A small robot finds its charging dock by infrared, and this dark window covers one of its receivers and passes the dock's 940 nm signal while hiding what lies behind. It fits a round seat 11.6 mm across in a ball of 71.5 mm radius, on an axis that points straight back and runs 40.8 mm beside the ball's centre; the seat's floor follows a 70.5 mm radius about that centre, and a 6.7 mm hole leads on through the wall. The receiver's domed lens, 4 mm across, has its foot 53 mm behind the centre on the same axis, and the same piece has to serve left and right, 100,000 a year.

Ordinary black plastic would block the signal, so the window is moulded in polycarbonate with a dye that looks black and passes infrared.

Its head is 11.4 mm across and curved on both faces about the ball's centre. It stands 0.2 mm proud of the ball. Because the axis runs beside that centre, the curved back beds down at one angle only, so the piece can't be glued in twisted. Turned round, it fits the other side.

A 6.4 mm stem goes through the wall and ends at the receiver. A 4.1 mm bore, 2.8 mm deep, takes the domed lens and centres it, which leaves about 3 mm of plastic in front. The mould parts along the curved back of the head, and the gate sits at that edge.

The model, in build123d:

```python
"""Rear window. z runs straight back along its axis, from level with the ball's centre, which lies at x = -40.8."""

import math
from build123d import *

UP = (0, 0, 1)
DOWN = (0, 0, -1)
LEFT = (1, 0, 0)
BACK = (0, 1, 0)
ADD, CUT, CLIP = Mode.ADD, Mode.SUBTRACT, Mode.INTERSECT
DRAFT, DEEP_DRAFT = 1, 0.6
BALL_R = 71.5
EYE_AT, EYE_D, EYE_STEM, EYE_BACK = (39, -12), 11.4, 6.6, 53
RECEIVER_D = 4


def lean(length, draft=DRAFT):
    return length * math.tan(math.radians(draft))


def boss(tip, way, d, length, draft=DRAFT, mode=ADD):
    """A drafted round boss that points along way and is d across at its tip."""
    root = Plane(Vector(tip) - Vector(way) * length, z_dir=way)
    return add(Solid.make_cone(d / 2 + lean(length, draft), d / 2, length, root), mode=mode)


def bore(mouth, way, d, depth, draft=0, mode=CUT):
    """A hole that runs along way and is d across at its mouth."""
    plane = Plane(mouth, z_dir=way)
    pin = Solid.make_cone(d / 2, d / 2 - lean(depth, draft), depth, plane) if draft else Solid.make_cylinder(d / 2, depth, plane)
    return add(pin, mode=mode)


def eye_blank(grow=0):
    """The head of an outer rear window, which follows the ball; with grow, its seat."""
    centre = Plane((-math.hypot(*EYE_AT), 0, 0), LEFT, BACK)
    with BuildPart() as head:
        bore((0, 0, 50), UP, EYE_D + 2 * grow, 18, mode=ADD)
        add(Solid.make_sphere(BALL_R + 0.2 + 10 * grow, centre), mode=CLIP)
        add(Solid.make_sphere(BALL_R - 1, centre), mode=CUT)
    return head.part


with BuildPart() as eye:
    boss((0, 0, EYE_BACK), DOWN, EYE_STEM - 0.2, 9, DEEP_DRAFT)
    add(Solid.make_sphere(BALL_R - 0.5, Plane((-math.hypot(*EYE_AT), 0, 0), LEFT, BACK)), mode=CLIP)
    add(eye_blank())
    bore((0, 0, EYE_BACK), UP, RECEIVER_D + 0.1, 2.8)

result = eye.part
```
